The squeegee of a floor-drying robot needs a top plate that closes the suction channel and holds everything together. Its underside is 45 mm above the floor.

Coordinates: sideways from the centre plane, and rearward from the drive axle. Two curved steel walls hang below, out to ±340. The rear one's outer face is at 348 in the middle, radius 560; the front one's at 306, radius 720. Outside each wall come a 3 mm rubber blade and a 1.5 mm clamping strip; the blade's top edge must find a stop.

A 38 mm suction tube enters at (0, 327). The carrier above grips two M8 bolts at (±80, 322). Guard rollers, 50 mm across on M6 threads, turn at (±353, 218) and take knocks of 200 N, 8 mm above the plate.

Dirty water and detergent all day; 200 a year.

The plate follows the walls but reaches 4.5 mm past their outer faces. It so covers blade and strip, and the blade's top edge butts against it, which sets the blade's height without measuring. The plate is 51 mm wide in the middle and narrows to about 20 mm at the ends.

A round ear of 19 mm radius at each end carries a roller. A knock of 200 N, 10 mm above the mid-plane, bends the 32 × 4 mm that is left beside the thread: 2,000 / (32 × 4² / 6) = 23 MPa. The neck where the ear joins the strip is narrower, 16.7 mm, and sees the most: 2,000 / (16.7 × 4² / 6) = 45 MPa, even without help from the walls. 304 yields at about 210 MPa, so the ear holds. At 4 mm the M6 thread has four turns, and a nut can back it.

The suction hole is 38.2 mm and the bolt holes 8.4 mm, so tube and bolts drop in and are welded.

Stainless 304 resists detergent and welds well to the walls. The plate is flat, so it is laser cut. Its edges are brushed, as cleaners carry the squeegee by hand.

CAD program (FreeCAD, mm):

```python
"""Squeegee plate. Its underside lies on z = 0, which is 45 above the floor."""

import FreeCAD as App
import Part
from FreeCAD import Vector
from math import asin, cos, degrees, radians, sin

SIDES = (1, -1)
BLADE_T = 3
BAR_T = 4
STRAP_T = 1.5
REAR_ARC, FRONT_ARC, BAR_HALF = (348, 560), (306, 720), 340  # outer faces of the two walls: y in the middle, radius
STUB_Y = 327
SUCTION_D = 38
KNOB_AT = (80, 322)
ROLLER_AT = (353, 218)


def sind(a):
    return sin(radians(a))


def cosd(a):
    return cos(radians(a))


def half_turn(arc):
    """Half the angle through which a squeegee wall runs."""
    return degrees(asin(BAR_HALF / arc[1]))


def on_arc(arc, share, out, z):
    """On a squeegee wall, out beyond its radius."""
    a, (y, r) = share * half_turn(arc), arc
    return Vector((r + out) * sind(a), y - r + (r + out) * cosd(a), z)


STRAP_OUT = BLADE_T + STRAP_T


def arc_points(arc, out):
    return [on_arc(arc, k, out, 0) for k in (-1, 0, 1)]


rear, front = arc_points(REAR_ARC, STRAP_OUT), arc_points(FRONT_ARC, -STRAP_OUT)
outline = Part.Wire([
    Part.Arc(rear[2], rear[1], rear[0]).toShape(),
    Part.LineSegment(rear[0], front[0]).toShape(),
    Part.Arc(front[0], front[1], front[2]).toShape(),
    Part.LineSegment(front[2], rear[2]).toShape(),
])
plate = Part.Face(outline).extrude(Vector(0, 0, BAR_T))

rollers = [Vector(s * ROLLER_AT[0], ROLLER_AT[1], 0) for s in SIDES]
knobs = [Vector(s * KNOB_AT[0], KNOB_AT[1], 0) for s in SIDES]
plate = plate.multiFuse([Part.makeCylinder(19, BAR_T, p) for p in rollers]).removeSplitter()

holes = [Part.makeCylinder(3, BAR_T, p) for p in rollers]
holes.append(Part.makeCylinder(SUCTION_D / 2 + 0.1, BAR_T, Vector(0, STUB_Y, 0)))
holes += [Part.makeCylinder(4.2, BAR_T, p) for p in knobs]

result = plate.cut(holes)
Part.show(result)
```
